Top and bottom of a small framed door are the same piece, so a cabinet with two doors takes four: 40,000 a year.

Datum: the middle of the rail's length. The stiles' inner edges stand at x = ±119. They are 18 thick and have a groove 6 wide and 10 deep at mid-thickness, along their full length, which is all there is to join to. A loose panel, 5.5 mm thick at its edge, reaches 9 mm into the rail's inner edge and must not be glued or pinched. The frame faces are flush.

If a 20 kg child hangs on the open door's free edge, each rail passes 98 N from one stile to the other. Over half the span that bends each joint with 98 x 0.119 = 11.7 Nm. The door lives in a heated room.

With only a groove to join to, the rail gets stub tenons. They are 5.9 mm thick for the 6 mm groove and 9.5 mm long for its 10 mm depth, so the shoulders close before the tenon touches bottom. The whole rail is then 238 + 2 x 9.5 = 257 mm long.

The rail is an 18 x 46 mm pine strip with a groove of its own, 6 x 10 mm, in the inner edge, which leaves the panel 1 mm of room in depth. This groove runs out through the ends, so the tenons are 36 mm high, not 46. In return, groove and tenons are cut in one set-up.

The child's load is hard on the joint. Two glued cheeks of 9.5 x 36 mm see about 2.8 N/mm² at their corners from 11.7 Nm. That is high for pine glued across the grain, so I want a frame tested before we release it.

The part in CadQuery (millimetres):

```python
"""Door rail."""

import cadquery as cq

WIDTH = 800
STRIP_W, STRIP_T, EASE = 46, 18, 1.5  # the moulded strip of posts, rails and door frames
OVERHANG = 20
OUTER_X = WIDTH / 2 - OVERHANG
OPENING = 2 * (OUTER_X - STRIP_W)
GAP, HINGE_GAP = 3, 2.5
DOOR_W = (OPENING - GAP) / 2 - HINGE_GAP
LIGHT_W = DOOR_W - 2 * STRIP_W
GROOVE_W, GROOVE_D = 6, 10
TENON_T, TENON_L = GROOVE_W - 0.1, GROOVE_D - 0.5


def make_strip(length):
    return cq.Workplane("XY").box(length, STRIP_T, STRIP_W).edges("|X").fillet(EASE)


def make_grooved_strip(length):
    groove = cq.Workplane("XY", origin=(0, 0, STRIP_W / 2)).box(length, GROOVE_W, 2 * GROOVE_D)
    return make_strip(length).cut(groove)


# the cheeks of the stub tenons
cheeks = (
    cq.Workplane("XY")
    .rarray(LIGHT_W + TENON_L, TENON_T + STRIP_T, 2, 2)
    .box(TENON_L, STRIP_T, STRIP_W)
)
rail = make_grooved_strip(LIGHT_W + 2 * TENON_L).cut(cheeks)

result = rail
```
